Cargo under a rescue drone hangs on a plate with soft mounts at its four corners. One post at each corner carries the mount down from the airframe.

1. Datum: the underside of the airframe plate. An M4 screw comes down through it and reaches 6 mm below.
2. The post passes the belly skin through a 9.6 mm hole.
3. Landing-gear tubes nearby reach 32 mm below the datum. The mount must start lower than that.
4. The mount is a stack 32.6 mm tall: a metal washer of 7.4 mm bore and 14 mm outside, a soft washer, the cargo plate and a silicone bush of 7 mm bore. A large washer and an M4 screw close it from below, and must not crush it.
5. Cargo is 8 kg, shared by four posts; a hard landing multiplies its weight by 24.
6. Outdoors; 480 a year.

The post is a stepped pin, so it is turned from 6061-T6 bar, tapped M4 at both ends and anodised.

The upper part is 9 mm across and 34 mm long. It passes the skin with 0.3 mm a side and puts its shoulder 2 mm below the landing tubes. The lower part is 7 mm across, to fit the bush, and 32.6 mm long, exactly the height of the stack. The bottom washer therefore tightens against metal, and the silicone keeps its free height.

The load hangs on the lower end. A hard landing pulls with 8 x 9.81 x 24 / 4 = 471 N. Round the 4 mm threaded hole, 26 mm² of metal remains, which gives 18 MPa. Both holes are drilled 12 mm deep, with 9 mm of thread, and the ends have 0.5 mm chamfers to lead in washers and bush.

CAD program (CadQuery, mm):

```python
"""Payload post. Its shoulder is at z = 0; the underside of the airframe plate, the brief's datum, is at z = POST_L."""

import cadquery as cq

LEAD_IN = 0.5
POST_D = 9
POST_L = 34
POST_PIN_D = 7
POST_DRILL_DEPTH = 12
DAMPER_H = 24
DAMPER_LIP = 3
PAYLOAD_T = 4
POST_WASHER = (14, 7.4, 1.6)
POST_PIN_L = POST_WASHER[2] + DAMPER_LIP + PAYLOAD_T + DAMPER_H

post = (
    cq.Workplane("XY")
    .circle(POST_D / 2)
    .extrude(POST_L)
    .faces("<Z")
    .workplane()
    .circle(POST_PIN_D / 2)
    .extrude(POST_PIN_L)
)
post = post.faces("<Z or >Z").edges().chamfer(LEAD_IN)
post = post.faces(">Z").workplane().hole(4, POST_DRILL_DEPTH)
post = post.faces("<Z").workplane().hole(4, POST_DRILL_DEPTH)

result = post
```
